- Central post that holds up a ring, which steadies tube lines overhead.
- Datum: the shoulder it is welded to. A spigot 90.0 across and 10 high enters its lower end.
- Two hubs, bore 104.8, are lowered over it from the top. Set screws centre them on it: the lower hub at 236 up, the upper at 1,307 and 1,603.
- One M12 bolt crosses the upper hub and the post at 1,307. That hub ends at 1,652.
- A rubber plug closes the top.
- Load: 35 kg from the upper ring, and 500 N sideways at 1,290 when someone pulls on it.
- Yearly need: 12.

The side pull governs. From the ring down to the lower hub's screws the lever is 1.05 m, so the post takes 530 N m.

Standard 3½ inch steel pipe, 101.6 × 5.7, has a section modulus of 39,000 mm³. That gives 14 N/mm² and about 0.5 mm of bend at the ring. Its bore is 90.2 in name only: the outside of such pipe may be 1% off, which is 1 mm, and its wall varies too, so a spigot of 90.0 may jam or sit loose. The spigot must be turned last, to 0.2 under the bore of the pipe at hand, with any weld seam inside filed away over the lowest 12 mm. The pipe's outside leaves 1.6 mm all round in the hubs, enough to slide them down and then set them true with their screws. But the lower hub goes on past the weld, to 110 below the datum, and a proud bead can stop it there. The bead must be ground flush, and a square end would leave no groove to keep weld metal in the joint after that. So the pipe's lower outer edge has a bevel of 4 mm at 45°, to be filled with weld, and the other 1.7 mm of its wall stands on the shoulder.

The pipe is sawn to 1,655, so it ends 3 mm above the upper hub and the plug's rim stays clear. One 13 mm hole goes through both walls at 1,307 for the bolt.

The model, in build123d:

```python
"""Post tube."""

from build123d import *

CLEAR = {3: 3.4, 4: 4.5, 5: 5.5, 6: 6.6, 8: 9, 10: 11, 12: 13, 14: 15}
HEAVY_T = 4.76
TOE_Z0 = 50
BEAM_Z = TOE_Z0 + HEAVY_T
SPINDLE_L = 770
SPINDLE_FOOT_L = 7
BASE_T = 12.7
BASE_Z = BEAM_Z + HEAVY_T
SPINDLE_Z = BASE_Z + BASE_T - SPINDLE_FOOT_L
SPINDLE_TOP = SPINDLE_Z + SPINDLE_L
TOP_RING_Z = 2130
POST_D, POST_WALL = 101.6, 5.7  # 3 1/2 inch pipe
HUB_D = 120.65
PIN_UP = 32  # cross bolt above the upper ring's underside
POST_SOCKET_L = 135
POST_SOCKET_DEPTH = 115
POST_Z = SPINDLE_TOP - POST_SOCKET_DEPTH
POST_L = 1655
WELD_BEVEL = 4  # on the lower outer edge: it keeps weld metal in the joint when the bead is ground flush


def tube(d, wall, length):
    with BuildPart() as piece:
        with BuildSketch():
            Circle(d / 2)
            Circle(d / 2 - wall, mode=Mode.SUBTRACT)
        extrude(amount=length)
    return piece.part


def pin_hole(z):
    with Locations((0, 0, z)):
        Cylinder(CLEAR[12] / 2, 2 * HUB_D, rotation=(0, 90, 0), mode=Mode.SUBTRACT)


POST_TUBE_Z = POST_Z + POST_SOCKET_L

with BuildPart() as post:
    add(tube(POST_D, POST_WALL, POST_L))
    chamfer(post.faces().sort_by(Axis.Z)[0].outer_wire().edges(), WELD_BEVEL)
    pin_hole(TOP_RING_Z + PIN_UP - POST_TUBE_Z)

result = post.part
```
